This deck is the frame of a round robot car that must turn inside a 220 mm circle, and 5,000 are needed a year for hard indoor use in schools. Measured from its middle, with y to the rear, it takes four M3 posts at (±71.5, ±47.8), two caster plates at (0, ±65.5) with M3 holes 28.5 by 23.5 apart, and two 66 by 26 mm tyres centred at x = ±74.5, y = 2.5, with their axis 11.3 below its underside; four drive brackets, 3 thick and 12 wide, hang through it at x = ±35.4 and ±57.2, y = 23, the outer pair entering from the side. The posts bring down 10 N in all, pupils want many M3 places for boards and edge sensors, and plugs of 7.3 by 5.7 mm must pass through near the rear.

Many holes and no tool of its own suit laser-cut plywood: a disc 190 mm across, which sweeps 195, and 3 mm thick. Two notches, 70 mm long, let the tyres rise through the deck with 2.5 mm beside them, and their outer points are rounded to 2.5 mm.

The notches leave 118 mm, and the 38 mm centre hole brings that down to 80 mm. Even the whole post load on the front pair, 10 N at 50 mm from the axle, gives only 500 / (80 × 3² / 6) = 4.2 MPa there.

The inner brackets get closed slots of 3.2 by 12.2 mm. The outer ones get recesses open to the notch, so they can slide in sideways. The 15 mm holes pass the plugs. Holes of 3.2 mm for M3 run along the front and rear rims every 11.25°, and the posts use four of them. Two rows of five and a tight front row of five, 4.8 mm apart, give further places.

CAD program (OpenSCAD, mm):

```openscad
// Lower deck.

$fn = 96;

DECK_D = 190;
PLY = 3;
SCREW_HOLE = 3.2;  // M3 clearance
CENTRE_HOLE = 38;
CABLE_HOLE = 15;
CABLE_X = 38;
CABLE_NEAR = 38;
CABLE_FAR = 57;
RIM_R = 86;
RIM_STEP = 11.25;
POST_PLACE = 5;  // the posts take the fifth rim hole on each side
ROW_Y = 38;
ROW_PITCH = 9.5;
ROW_HOLES = 5;
SENSOR_Y = 88;
SENSOR_PITCH = 4.8;
NOTCH_X = 59;
NOTCH_Y = 1;
NOTCH_L = 70;
HORN_R = 2.5;
SLOT_PLAY = 0.2;
AXLE_Y = 2.5;
BOX_W = 18.8;
MOUNT_X = 20.5;
GEARBOX_X = 46.3;
STEM_W = 12;
CASTER_Y = 65.5;
CASTER_HOLES = [28.5, 23.5];
BRACKET_Y = AXLE_Y + MOUNT_X;
BRACKET_OFF = (BOX_W + PLY) / 2;
PLATE_HOLES = [for (i = [-1, 1], j = [-1, 1]) [i * CASTER_HOLES[0] / 2, j * CASTER_HOLES[1] / 2]];
eps = 0.01;

// Hole number place, counted from the centre line at the front (end -1) or the rear (end 1).
function rim_hole(place, end) =
    RIM_R * [sin(place * RIM_STEP), end * cos(place * RIM_STEP)];

module screw_hole() {
    circle(d = SCREW_HOLE);
}

module hole_row(pitch, y) {
    for (i = [0 : ROW_HOLES - 1])
        translate([(i - (ROW_HOLES - 1) / 2) * pitch, y]) screw_hole();
}

// The round holes; the tight row of sensor holes lies at sensor_end (-1 front, 1 rear).
module deck_holes(sensor_end, caster_ends) {
    circle(d = CENTRE_HOLE);
    for (x = [-CABLE_X, CABLE_X], y = [sensor_end * CABLE_NEAR, -sensor_end * CABLE_FAR])
        translate([x, y]) circle(d = CABLE_HOLE);
    for (end = [-1, 1], k = [-POST_PLACE : POST_PLACE])
        if (k != 0 || end != sensor_end)
            translate(rim_hole(k, end)) screw_hole();
    for (end = [-1, 1])
        hole_row(ROW_PITCH, end * ROW_Y);
    hole_row(SENSOR_PITCH, sensor_end * SENSOR_Y);
    for (end = caster_ends, p = PLATE_HOLES)
        translate([p[0], end * CASTER_Y + p[1]]) screw_hole();
}

// The disc with a wheel notch on each side and rounded horns
module outline() {
    offset(r = HORN_R) offset(delta = -HORN_R)
        difference() {
            circle(d = DECK_D, $fn = 360);
            for (side = [-1, 1])
                translate([side * (NOTCH_X + DECK_D / 2), NOTCH_Y])
                    square([DECK_D, NOTCH_L], center = true);
        }
}

// Slots for the inner brackets; recesses, open to the notches, for the outer ones
module bracket_slots() {
    for (slot = [[GEARBOX_X - BRACKET_OFF, PLY], [GEARBOX_X + BRACKET_OFF + PLY / 2, 2 * PLY]],
         side = [-1, 1])
        translate([side * slot[0], BRACKET_Y])
            square([slot[1] + SLOT_PLAY, STEM_W + SLOT_PLAY], center = true);
}

linear_extrude(height = PLY)
    difference() {
        outline();
        deck_holes(-1, [-1, 1]);
        bracket_slots();
    }
```
